- Covers the radio units on a field robot's roof, and holds the foot of its stop-button mast.
- Datum: x across, y along the robot, z from the roof's top face.
- Free roof: x = ±30, y = -85 to 135. The roof is a 3 mm pane, carried by rails beyond x = ±30 and y = 135, which stand 6 mm above it.
- Screws come up through the roof: 2.9 mm at x = ±24, y = -3 and 128; M4 into the mast at x = 13, y = 115.
- Mast: 8 mm. It takes 150 N down, and knocks.
- Inside: tag reader 36 x 40 mm, holes 30 x 34; satellite receiver 28 x 28 mm, two holes 22 apart both ways, 5 mm antenna facing the sky; flat tag antenna 80 x 18 mm. Their leads go down at (10, 62).
- Outside: a 6 mm antenna socket, and a 3.5 mm lead from the mast.
- Sun and dust. Ten a year.

Radio must pass, so the cover is plastic: white PA12, printed as one box of 58 x 141 mm, 36 mm high, with 2 mm walls.

The mast decides the inside. It stands in a 13 mm column that runs from the roof to 7 mm above the top, in a bore 39 mm deep that steadies it against knocks. Its end rests on a 4 mm floor, where 150 N makes about 6 MPa. The pane below would bend under such a point load. So a 3 mm web crosses the cover at the column and carries the push out to x = ±28, beside the rails.

Reader and receiver hang from the ceiling on bosses 10 mm long. That leaves 5 mm over the receiver's antenna, and some 22 mm under the boards for plugs and leads. The tag antenna sticks flat to a long side wall.

Four 8 mm posts run the full height and take the roof screws. Holes of 6.3 and 3.8 mm in the top pass the socket and the lead.

CAD program (build123d, mm):

```python
"""Antenna cover. The roof's top face lies at z = ROOF_Z = 323.9, not at z = 0."""

from build123d import *

AXLE_PITCH = 150
SHEET = 2
SECTION_W = 70
SECTION_TOP = 101
TRAY_W = 66
SPACER_L = (AXLE_PITCH - SECTION_W - TRAY_W) / 2
PILLAR_L = 25
DECK_Z = SECTION_TOP + PILLAR_L + SHEET
PROFILE = 15
SLOT_W = 3.2
BOX_H = 195
BOX_Z = DECK_Z + SPACER_L
BOX_TOP = BOX_Z + BOX_H
RAIL_ZS = (BOX_Z + PROFILE / 2, BOX_TOP - PROFILE / 2)
PANEL_T = 3
FLOOR_Z, ROOF_Z = (z - SLOT_W / 2 + PANEL_T for z in RAIL_ZS)
COVER_W, COVER_YS, COVER_TOP, COVER_WALL, COVER_BOSS = 58, (-8, 133), 360, 2, 10
COVER_SCREWS = [(x, y) for x in (-24, 24) for y in (COVER_YS[0] + 5, COVER_YS[1] - 5)]
READER_AT, READER_HOLES = (-7, 22), [(x, y) for x in (-15, 15) for y in (-17, 17)]
RECEIVER_AT, RECEIVER_HOLES = (-9, 97), [(-11, -11), (11, 11)]
SOCKET_AT = (18, 8)
STOP_LEAD_AT = (12, 96)
STOP_LEAD_D = 3.5
MAST_AT, MAST_D, MAST_COLLAR, HEAD_Z, HEAD_SOCKET = (13, 115), 8, 7, 441, 15
MAST_FLOOR = 4
MAST_WEB = 3
MAST_Z = ROOF_Z + MAST_FLOOR
MAST_L = round(HEAD_Z + HEAD_SOCKET - MAST_Z)
M4_CLEAR = 4.3
PILOT_SMALL = 1.7
PILOT_LARGE = 2.3
LEAD_IN = 0.6
PRINT_PLAY = 0.3
Z = Vector(0, 0, 1)
UP = (Align.CENTER, Align.CENTER, Align.MIN)


def aim(at, out, along=None):
    """A place whose z axis points out."""
    return Location(Plane(at, x_dir=along, z_dir=out))


def block(xs, ys, zs, mode=Mode.ADD):
    """Adds a box between the given limits to the part being built, or cuts it away."""
    with Locations((sum(xs) / 2, sum(ys) / 2, sum(zs) / 2)):
        Box(abs(xs[1] - xs[0]), abs(ys[1] - ys[0]), abs(zs[1] - zs[0]), mode=mode)


def rods(points, way, d, length, mode=Mode.ADD):
    """Adds cylinders that start at the points and run along way, or cuts them away."""
    with Locations(*[aim(p, way) for p in points]):
        Cylinder(d / 2, length, align=UP, mode=mode)


def bores(points, way, d, length):
    rods(points, way, d, length, Mode.SUBTRACT)


def lead_in(at, way, d):
    """Chamfers the mouth of a bore that starts at the point and runs along way."""
    with Locations(aim(at, way)):
        Cone(d / 2 + LEAD_IN, d / 2 - LEAD_IN, 2 * LEAD_IN, align=UP, mode=Mode.SUBTRACT)


ROOF_BOARD_SCREWS = [(at[0] + x, at[1] + y) for at, holes in ((READER_AT, READER_HOLES), (RECEIVER_AT, RECEIVER_HOLES)) for x, y in holes]

length, middle, ceiling = COVER_YS[1] - COVER_YS[0], sum(COVER_YS) / 2, COVER_TOP - COVER_WALL
with BuildPart() as cover:
    with BuildSketch(Plane.XY.offset(ROOF_Z)):
        with Locations((0, middle)):
            RectangleRounded(COVER_W, length, 4)
    extrude(amount=COVER_TOP - ROOF_Z)
    offset(amount=-COVER_WALL, openings=cover.faces().sort_by(Axis.Z)[0])
    fillet(cover.edges().group_by(Axis.Z)[-1], 1.5)
    rods([(*p, ROOF_Z) for p in COVER_SCREWS], Z, 8, ceiling - ROOF_Z)
    rods([(*p, ceiling) for p in ROOF_BOARD_SCREWS], -Z, 5.4, COVER_BOSS)
    rods([(*MAST_AT, ROOF_Z)], Z, MAST_D + 5, COVER_TOP + MAST_COLLAR - ROOF_Z)
    block((1 - COVER_W / 2, COVER_W / 2 - 1), (MAST_AT[1] - MAST_WEB / 2, MAST_AT[1] + MAST_WEB / 2), (ROOF_Z, ceiling))  # carries a blow on the stop button to the roof's edges
    bores([(*MAST_AT, MAST_Z)], Z, MAST_D + PRINT_PLAY, MAST_L)
    bores([(*MAST_AT, ROOF_Z)], Z, M4_CLEAR, MAST_FLOOR)
    lead_in((*MAST_AT, COVER_TOP + MAST_COLLAR), -Z, MAST_D + PRINT_PLAY)
    bores([(*p, ROOF_Z) for p in COVER_SCREWS], Z, PILOT_LARGE, 12)
    bores([(*p, ceiling - COVER_BOSS) for p in ROOF_BOARD_SCREWS], Z, PILOT_SMALL, 7)
    bores([(*SOCKET_AT, ceiling)], Z, 6.3, COVER_WALL)
    bores([(*STOP_LEAD_AT, ceiling)], Z, STOP_LEAD_D + PRINT_PLAY, COVER_WALL)

result = cover.part
```
